At the bottom of a paint pump, this part lets paint in on the upstroke and holds 207 bar on the downstroke, or 225 bar if the relief valve has to open. Heights are from the cylinder's lower end face. The cylinder has an M42 × 1.5 thread up to 12 mm and above it a 36 mm bore, in which a loose sleeve must be clamped from below at 29 mm. Paint arrives through a 3/4 NPSM swivel nut with a flat 18 × 26 mm washer, sealing 63 mm below the face. The valve is a 20 mm ball on a carbide ring, 20 mm outside, 12.5 mm bore and 6 mm high. The ball should lift about 5 mm, 140 times a minute. Water- and solvent-based paints; removable on site; 1,200 a year.

Water-based paint would rust plain steel, so it is stainless 304, turned from both ends and then milled. Its top presses the sleeve home while the collar stays 0.3 mm short of the cylinder, so the thread's force goes into the sleeve.

At 225 bar the 36 mm bore pushes down with 22.9 kN. The valve's thread would strip at 40.4 mm diameter, where its ridges fill about three quarters of the 9.3 mm engaged. That leaves 885 mm², and about 26 MPa of shear. An O-ring groove above the thread keeps pressure and paint out of it.

The carbide ring is pressed into a recess. The 14 mm passage beneath is wider than the ring's bore, so a drift from below can knock a worn ring out. The ball runs in a 20.6 mm bore, and four 8 mm flutes give the paint about 100 mm² to pass it.

A cross hole at 24 mm takes a 4 mm pin that stops the ball after 5.1 mm. The cylinder's bore keeps the pin from falling out. A 41 mm hexagon takes the spanner.

The model, in FreeCAD:

```python
"""Intake valve."""

import math

import FreeCAD as App
import Part
from FreeCAD import Vector

SLEEVE_D = 36
SLEEVE_Z = (29, 116)
BALL_PLAY = 0.6
INTAKE_RING = (12.5, 20, 6)
SEAT_PRESS = 0.02
INTAKE_TOP = 1
INTAKE_BALL = 20
STOP_PIN_Z = 24
INTAKE_END = -63
INTAKE_RING_Z = 17
INTAKE = (42, 1.5)
PIPE_34 = (26.4, 1.814)


def turned(*profile):
    """Revolves a profile of (diameter, z) points."""
    points = [Vector(d / 2, 0, z) for d, z in profile]
    face = Part.Face(Part.makePolygon(points + points[:1]))
    return face.revolve(Vector(0, 0, 0), Vector(0, 0, 1), 360)


def ring_groove(d, z, depth=1.55):
    """Profile points, going up, of the groove for a 2 mm O-ring."""
    return (d, z), (d - 2 * depth, z), (d - 2 * depth, z + 2.7), (d, z + 2.7)


def seat_recess(ring, top, passage):
    """Profile points, going down. The seat is pressed in with retaining compound; a drift through the wider passage knocks it out."""
    return (ring[1] - SEAT_PRESS, top), (ring[1] - SEAT_PRESS, top - ring[2]), (passage, top - ring[2])


INTAKE_HEX, INTAKE_HEX_Z, INTAKE_WAIST = 41, (-34, -15), [(48, -19), (40, -15), (48, -3)]
BALL_FLUTE_D, BALL_FLUTE_Z = 8, 5  # the paint passes the ball here


def intake_blank():
    d, top = SLEEVE_D - 0.06, SLEEVE_Z[0]
    return turned(
        (14, INTAKE_END), (24, INTAKE_END), (PIPE_34[0], INTAKE_END + 1.2), (PIPE_34[0], INTAKE_END + 16), (23.5, INTAKE_END + 16),
        (23.5, INTAKE_END + 20), (28, INTAKE_END + 20), (28, INTAKE_HEX_Z[0]), (42, INTAKE_HEX_Z[0]), (48, INTAKE_HEX_Z[0] + 2), *INTAKE_WAIST,
        (48, -0.3), (39.6, -0.3), (39.6, 2.7), (INTAKE[0], 2.7), (INTAKE[0], 12), (40, 13), (d, 13), *ring_groove(d, INTAKE_RING_Z), (d, top - 1),
        (d - 1, top), (INTAKE_BALL + BALL_PLAY, top), (INTAKE_BALL + BALL_PLAY, INTAKE_TOP + 1), *seat_recess(INTAKE_RING, INTAKE_TOP, 14))


hex_height = INTAKE_HEX_Z[1] - INTAKE_HEX_Z[0]
hex_radius = INTAKE_HEX / 2 / math.cos(math.radians(30))
hex_points = [
    Vector(hex_radius * math.cos(math.radians(a)), hex_radius * math.sin(math.radians(a)), INTAKE_HEX_Z[0])
    for a in range(30, 390, 60)
]
hexagon = Part.Face(Part.makePolygon(hex_points + hex_points[:1])).extrude(Vector(0, 0, hex_height))
around_hex = Part.makeCylinder(30, hex_height, Vector(0, 0, INTAKE_HEX_Z[0])).cut(hexagon)

flutes = [
    Part.makeCylinder(
        BALL_FLUTE_D / 2,
        SLEEVE_Z[0] - BALL_FLUTE_Z,
        Vector(10 * math.cos(math.radians(a)), 10 * math.sin(math.radians(a)), BALL_FLUTE_Z),
    )
    for a in (45, 135, 225, 315)
]
stop_pin_hole = Part.makeCylinder(4.1 / 2, 40, Vector(0, -20, STOP_PIN_Z), Vector(0, 1, 0))

result = intake_blank().cut([around_hex, *flutes, stop_pin_hole]).removeSplitter()
Part.show(result)
```
